Main housing half of a narrow network plug; it latches the plug and anchors its cable. Datum in mm: x = 0 mid-plane, y = 0 port face, nose toward -y, z = 0 underside.

- Nose 13.55 x 8.55 x 47.5, open below for 10.4, 11.9 wide. Latch post 2.65 x 2.6 x 0.65, rear face y -2.5.
- Upper shell: above z 4.6, behind y -44.8; M2 screws at (±5, 7.2), tips z 1.2.
- Board 1 thick, underside z 2.25, 11 wide (9.2 ahead of y -35.5), notched at y -28.
- Cable flange: hexagon 5 across flats, y 7 to 7.8, axis z 4.6. Its 4.2 sleeve carries 0.15 ground foil from y 8 to 11, to be squeezed by 0.1 across.
- Release slider below: 6 wide, top z -0.2, travel 3. Its 0.6 fingers at x ±2 have knobs at y -5.6, z 2.5, to be driven down 1 and lifted on return. Springs 1.5 diameter end at y 10.3; a 1.04 pin presses in at y 9.4.
- Contact collar, 0.1 thick, y -12.5 to -0.3. A barb on each side, 3 wide, y -9.5 to -12.5, bends in by 0.27 to hold it.
- 90 N between flange and post.
- 200,000 yearly.

Post and flange groove belong in one casting, so that the 90 N needn't cross the screws. Zinc suits the walls of about 0.7 mm beside the nose's opening and casts the post, ramps and grooves without slides. Nickel plating protects it. The walls of the finger grooves (up to 2.8 mm deep), spring pockets, slider channel, flange groove and the board's slot in the front wall open by 0.5° a side toward their mouths; parallel walls would drag in the die.

The post's root is 4.5 mm², so it sees 20 MPa in shear. It stands on a 2.95 mm land between two grooves for the slider's fingers, 1 mm wide at their roofs and 1.05 mm at their mouths. A 20° ramp in each groove falls 1.09 mm over the travel, and a lip ahead of it lifts the finger on return. A hump closes the floor over the ramps and carries the cable's pairs past the fingers.

At the tip, a 2.7 mm bridge joins the side walls and gives the upper shell something to hook under. Ledges and ribs locate the board by its edges.

Screw and pin holes are drilled after casting. The screw holes leave only 0.4 mm of floor, which needs checking. Each side of the rear block also has a 1 mm blind hole.

The part in CadQuery (millimetres):

```python
"""SFP bottom shell."""

import math
import cadquery as cq

DRAFT, REAR_DRAFT, CORE_DRAFT = 0.5, 1.25, 2
EDGE_R = 0.4
PLAY, SLIDE_PLAY, GRIP = 0.1, 0.15, 0.1  # between cast faces; beside a slider; of the saddles on the ground foil
S_SHEET = 0.6
THREAD = 2
TAP_DRILL = 1.6
RUN_OUT = 0.65  # of the tap past the screw, and of the drill past the tap
SPRING_D = 1.5
CARD_Z = 2.25
CARD_T = 1.0
CARD_TOP = CARD_Z + CARD_T
NOTCH_L, NOTCH_DEPTH, POST, TRACK_AIR = 2, 1, 1, 0.4  # the shells touch a card at its edges only, and keep TRACK_AIR off its tracks
FOIL_T = 0.15
S_W, S_H, S_L = 13.55, 8.55, 47.5
S_TIP_W, S_TIP_L = 13.4, 6.8
S_MOUTH_W, S_MOUTH_END = 11.9, 10.4 - S_L
S_CARD_W = 9.2
TOOTH_W, TOOTH_H, TOOTH = 2.65, 0.65, (-5.1, -2.5)  # SFF-8432 latch post
S_BLOCK, S_CHIN, S_BROW, S_SEAM = 11, 1, 1.2, 4.6
S_BRIDGE, S_SEAM_R = 2.7 - S_L, 1.7
S_FORK_W, S_PAD_END = 4.6, -5.9
S_DOT_D, S_DOT_DEPTH, S_DOT = 1, 0.5, (2.5, 0)  # the small hole in each side of the rear block
S_SCREW, S_SCREW_L, S_SEAT = (5, 7.2), 6, 7.2
S_FLOOR, S_ROOF, S_BAY_X, S_BAY = 0.85, 7.65, 5.75, (S_MOUTH_END + 1, -6.6)
S_BOARD_W, S_BOARD_END, S_RIB_Y, S_POSTS = 11, -17, -28, (-31, -25)
S_WAIST_X, S_WAIST_END, S_WAIST_FLOOR, S_HUMP, S_HUMP_Z = 3.6, 2.5, 2.8, (-12.4, -3.5), 3.5  # the pairs pass over the release
S_STROKE = 3
RAMP = 20
TOE_Y = -5.6
KNOB_Z = 2.5
S_TIP = (-11.2, 3.3)
S_LIP = (-7.7, 0.75)
S_CHEEK_Y, S_CHEEK_Z, S_GROOVE_W = (0.2, 2.2), 2, 1
S_STRIP_W, S_STRIP_Z = 6, -0.5
S_CHANNEL_X, S_CHANNEL_Z = S_STRIP_W / 2 + SLIDE_PLAY, S_STRIP_Z + S_SHEET / 2 + PLAY
S_CHEEK_X = (S_FORK_W - S_SHEET) / 2
S_PAD_W = 2 * S_CHEEK_X + S_GROOVE_W
S_SPRING, S_SPRING_Z = (S_CHEEK_Y[1], S_BLOCK - 0.7), S_CHANNEL_Z + 0.7
PIN_Y = 9.4
PIN_D = 1
PIN_HOLE_L = 3
COLLAR_L = 12.5
COLLAR_SEAT = 0.12
S_PANEL, S_PANEL_H = (S_TIP_L - S_L, -COLLAR_L - PLAY), 6.6  # a raised panel on each side gives the nose its full width, and leads the cage onto the collar
BARB_W = 3
BARB_ROOT = -9.5
BARB = 0.27
FINGER_GROOVE, FINGER_GROOVE_Y = 0.3, -1.2  # lets the tips of the contact collar's spring fingers dip
SLEEVE_POST, SLEEVE_FLATS, SLEEVE_FLANGE = 4.2, 5, (7, 7.8)


def span(middle, size):
    return middle - size / 2, middle + size / 2


def across(y):
    """The workplane square to a plug's axis at y; it faces the nose."""
    return cq.Workplane("XZ", origin=(0, y, 0))


def both(part):
    return part.mirror("YZ", union=True)


def block(xs, ys, zs, taper=0, r=0):
    """A block that narrows by its draft from zs[0] toward zs[1], with upright corners of radius r."""
    base = cq.Plane((sum(xs) / 2, sum(ys) / 2, zs[0]), (1, 0, 0), (0, 0, 1 if zs[1] > zs[0] else -1))
    plan = cq.Sketch().rect(xs[1] - xs[0], ys[1] - ys[0])
    if r:
        plan = plan.vertices().fillet(r).reset()
    return cq.Workplane(base).placeSketch(plan).extrude(abs(zs[1] - zs[0]), taper=taper)


def cored(half_width, ys, seam, floor):
    """A room that a die's core leaves, from the seam down to its floor."""
    room = block((-half_width, half_width), ys, (seam, floor), CORE_DRAFT, 0.65)
    return room.faces("<Z").edges().fillet(0.4)


def recess(xs, ys, zs):
    """A recess that has its given size at its bottom, zs[1], and opens by the die's draft toward its mouth, zs[0]."""
    lean = abs(zs[1] - zs[0]) * math.tan(math.radians(DRAFT))
    return block((xs[0] - lean, xs[1] + lean), (ys[0] - lean, ys[1] + lean), zs, DRAFT)


def sideways(outline, xs):
    """An outline of (y, z) drawn across the plug from xs[0] to xs[1]."""
    return cq.Workplane("YZ", origin=(xs[0], 0, 0)).polyline(outline).close().extrude(xs[1] - xs[0])


def upright(outline, zs):
    """An outline of (x, y) drawn up from zs[0] to zs[1]."""
    return cq.Workplane("XY", origin=(0, 0, zs[0])).polyline(outline).close().extrude(zs[1] - zs[0])


def barrel(width, zs, seam, ys, r=EDGE_R, taper=DRAFT):
    """A length of a plug's outside, widest at the seam."""
    low, high = (width / 2 - abs(z - seam) * math.tan(math.radians(taper)) for z in zs)
    section = [(-low, zs[0]), (low, zs[0]), (width / 2, seam), (high, zs[1]), (-high, zs[1]), (-width / 2, seam)]
    return (
        across(ys[1]).polyline(section).close().extrude(ys[1] - ys[0])
        .edges("|Y").edges("<Z or >Z").fillet(r)
    )


def drafted_ends(width, ys, seam, lead_in):
    """What a plug's outside is trimmed to: draft on both ends, and a lead-in (deep, long) at the tip's corners."""
    height = 8
    tip, wide = width / 2 - lead_in[0], width / 2 + 2 * lead_in[0]
    side = [(tip, ys[0]), (wide, ys[0] + 3 * lead_in[1]), (wide, ys[1])]
    outline = side + [(-x, y) for x, y in reversed(side)]
    rear = ys[1] - height * math.tan(math.radians(REAR_DRAFT))
    half = (
        cq.Workplane("XY", origin=(0, 0, seam)).polyline(outline).close().extrude(height, taper=DRAFT)
        .cut(sideways([(ys[1], seam), (ys[1] + 1, seam), (ys[1] + 1, seam + height), (rear, seam + height)], span(0, 4 * wide)))
    )
    return half.union(half.mirror("XY", (0, 0, seam)))


def anchor_seat(ys, seam):
    """The saddles, which squeeze the foil round a crimp sleeve, and the groove that keeps its flange from pulling out or turning."""
    groove = (
        across(ys[1]).center(0, seam)
        .polygon(6, (SLEEVE_FLATS + PLAY) / math.cos(math.radians(30)))
        .extrude(ys[1] - ys[0])
        .intersect(recess(span(0, 2 * SLEEVE_FLATS), (SLEEVE_FLANGE[0] - PLAY, SLEEVE_FLANGE[1] + PLAY / 2), (seam, seam - (SLEEVE_FLATS + PLAY) / 2)))
    )
    saddles = across(ys[1]).center(0, seam).circle((SLEEVE_POST + 2 * FOIL_T - GRIP) / 2).extrude(ys[1] - ys[0])
    return groove.union(saddles)


def tapped_hole(at, seam, tip):
    """The hole for a screw that ends at z = tip."""
    tap = seam - tip + RUN_OUT
    drill = tap + RUN_OUT
    return (
        cq.Workplane("XZ", origin=(*at, seam))
        .polyline([(0, 0), (THREAD / 2, 0), (THREAD / 2, -tap), (TAP_DRILL / 2, -tap), (TAP_DRILL / 2, -drill), (0, -drill - 0.3 * TAP_DRILL)])
        .close()
        .revolve(360, (0, 0, 0), (0, 1, 0))
    )


def card_slot(half_width, ys, seam):
    """Where a card passes through a bottom shell's front wall: it lies on a land at each edge."""
    return recess((-half_width, half_width), ys, (seam, CARD_Z)).union(
        recess(span(0, 2 * (half_width - POST)), ys, (CARD_Z, CARD_Z - TRACK_AIR))
    )


def sfp_mouth():
    """The room for the host's connector, open underneath."""
    lean = S_ROOF * math.tan(math.radians(DRAFT))
    room = block(span(0, S_MOUTH_W + 2 * lean), (-S_L - 2, S_MOUTH_END + lean), (0, S_ROOF), DRAFT)
    return room.faces(">Z").edges().fillet(0.3)


def barb_notches():
    side, front = S_W / 2 - COLLAR_SEAT, -COLLAR_L - PLAY
    return both(upright([(side - BARB, front), (S_W, front), (S_W, BARB_ROOT), (side - 0.1, BARB_ROOT), (side - BARB, front + 0.4)], span(S_H / 2, BARB_W + 0.4)))


def sfp_bottom_hollows():
    """The closed room for card and pairs, with a hump over the release, in which the slider's two tips lie on their lips."""
    return (
        cored(S_BAY_X, S_BAY, S_SEAM, S_FLOOR)
        .union(cored(S_WAIST_X, (S_BAY[1] - 2, S_WAIST_END), S_SEAM, S_WAIST_FLOOR))
        .cut(block((-S_WAIST_X - 0.2, S_WAIST_X + 0.2), S_HUMP, (S_FLOOR, S_HUMP_Z), CORE_DRAFT))
        .union(both(recess(span(S_CHEEK_X, S_GROOVE_W), (S_TIP[0] - 0.3, S_LIP[0]), (S_HUMP_Z, S_LIP[1]))))
        .union(card_slot(S_CARD_W / 2 + PLAY, (S_MOUTH_END - 1, S_BAY[0] + 1), S_SEAM))
        .union(anchor_seat((S_WAIST_END - 1, S_BLOCK + 2), S_SEAM))
    )


def sfp_release_rooms():
    """Under the floor: the slider's channel, and on each side of the tooth a groove with its ramp, and a spring's pocket."""
    ramp = [(y, KNOB_Z + PLAY / 2 - (y - TOE_Y) * math.tan(math.radians(RAMP))) for y in (TOE_Y - 0.9, TOE_Y + S_STROKE)]
    roof, end = S_CHEEK_Z + SLIDE_PLAY, S_CHEEK_Y[1] + S_STROKE + 0.3
    roofline = [(S_LIP[0] - 1, -S_CHIN), (S_LIP[0] - 1, ramp[0][1]), *ramp, (ramp[1][0] + 1.2, roof), (end + 1, roof), (end + 1, -S_CHIN)]  # runs past the groove's drafted ends
    groove = recess(span(S_CHEEK_X, S_GROOVE_W), (S_LIP[0], end), (-S_CHIN, ramp[0][1])).intersect(sideways(roofline, span(S_CHEEK_X, 2 * S_GROOVE_W)))
    return (
        recess((-S_CHANNEL_X, S_CHANNEL_X), (-0.2, S_BLOCK), (-S_CHIN, S_CHANNEL_Z))
        .union(both(groove))
        .union(both(recess(span(S_CHEEK_X, SPRING_D + 2 * PLAY), (0, S_SPRING[1]), (S_CHANNEL_Z, S_SPRING_Z + SPRING_D / 2 + PLAY))))
    )


def sfp_body():
    """Both shells as one."""
    body = (
        block(span(0, 2 * S_W), S_PANEL, span(S_H / 2, S_PANEL_H)).edges("|X").fillet(0.6)
        .intersect(barrel(S_W, (0, S_H), S_SEAM, (-S_L, 0)))
        .union(barrel(S_TIP_W, (0, S_H), S_SEAM, (-S_L, S_PANEL[1]), 0.15))
        .union(barrel(S_W - 2 * COLLAR_SEAT, (COLLAR_SEAT, S_H - COLLAR_SEAT), S_SEAM, (S_PANEL[1], FINGER_GROOVE_Y)))
        .union(barrel(S_W - 2 * FINGER_GROOVE, (FINGER_GROOVE, S_H - FINGER_GROOVE), S_SEAM, (FINGER_GROOVE_Y, 0)))
        .union(barrel(S_W, (-S_CHIN, S_H + S_BROW), S_SEAM, (0, S_BLOCK), taper=REAR_DRAFT))
        .union(block(span(0, S_PAD_W), (S_PAD_END, 0), (0, FINGER_GROOVE)))
        .intersect(drafted_ends(S_TIP_W, (-S_L, S_BLOCK), S_SEAM, (0.15, 0.6)))
    )
    for z, drop in ((0, 0.6), (S_H, -0.4)):
        body = body.cut(sideways([(-S_L, z), (0.6 - S_L, z), (-S_L, z + drop)], span(0, S_W)))
    return body.cut(sfp_mouth()).cut(barb_notches())


def sfp_top_zone():
    """The top shell's share of the body: over the seam, which sweeps up behind the nose bridge."""
    zone = block(span(0, S_W + 2), (S_BRIDGE, S_BLOCK + 1), (S_SEAM, S_H + S_BROW + 1))
    return zone.edges("|X").edges("<Z").edges("<Y").fillet(S_SEAM_R)


def sfp_tooth():
    """The SFF-8432 latch post, with its lead-in."""
    return upright([(-TOOTH_W / 2, TOOTH[1]), (-0.4, TOOTH[0]), (0.4, TOOTH[0]), (TOOTH_W / 2, TOOTH[1])], (-TOOTH_H, 0)).cut(
        sideways([(TOOTH[0], 0), (TOOTH[0], -TOOTH_H), (TOOTH[1] - 1, -TOOTH_H)], span(0, TOOTH_W))
    )


def make_sfp_bottom_shell():
    seat = S_BOARD_W / 2 - NOTCH_DEPTH + 0.1
    pin_hole = cq.Workplane("XY", origin=(0, PIN_Y, S_CHANNEL_Z)).circle(PIN_D / 2).extrude(PIN_HOLE_L)
    dot = cq.Workplane("YZ", origin=(S_W / 2 - S_DOT_DEPTH, *S_DOT)).circle(S_DOT_D / 2).extrude(S_DOT_DEPTH)
    return (
        sfp_body()
        .cut(sfp_top_zone())
        .cut(sfp_bottom_hollows())
        .cut(sfp_release_rooms())
        .union(sfp_tooth())
        .union(both(block((seat - 0.1, S_BAY_X + 0.3), (S_POSTS[0], S_BOARD_END), (S_FLOOR, CARD_Z), CORE_DRAFT)))  # ledges under the board
        .union(both(block((seat, S_BAY_X + 0.6), span(S_RIB_Y, NOTCH_L - 0.1), (CARD_Z, CARD_TOP - 0.1), CORE_DRAFT, 0.5)))  # ribs in its notches
        .cut(both(tapped_hole(S_SCREW, S_SEAM, S_SEAT - S_SCREW_L)))
        .cut(pin_hole)
        .cut(both(dot))
    )


result = make_sfp_bottom_shell()
```
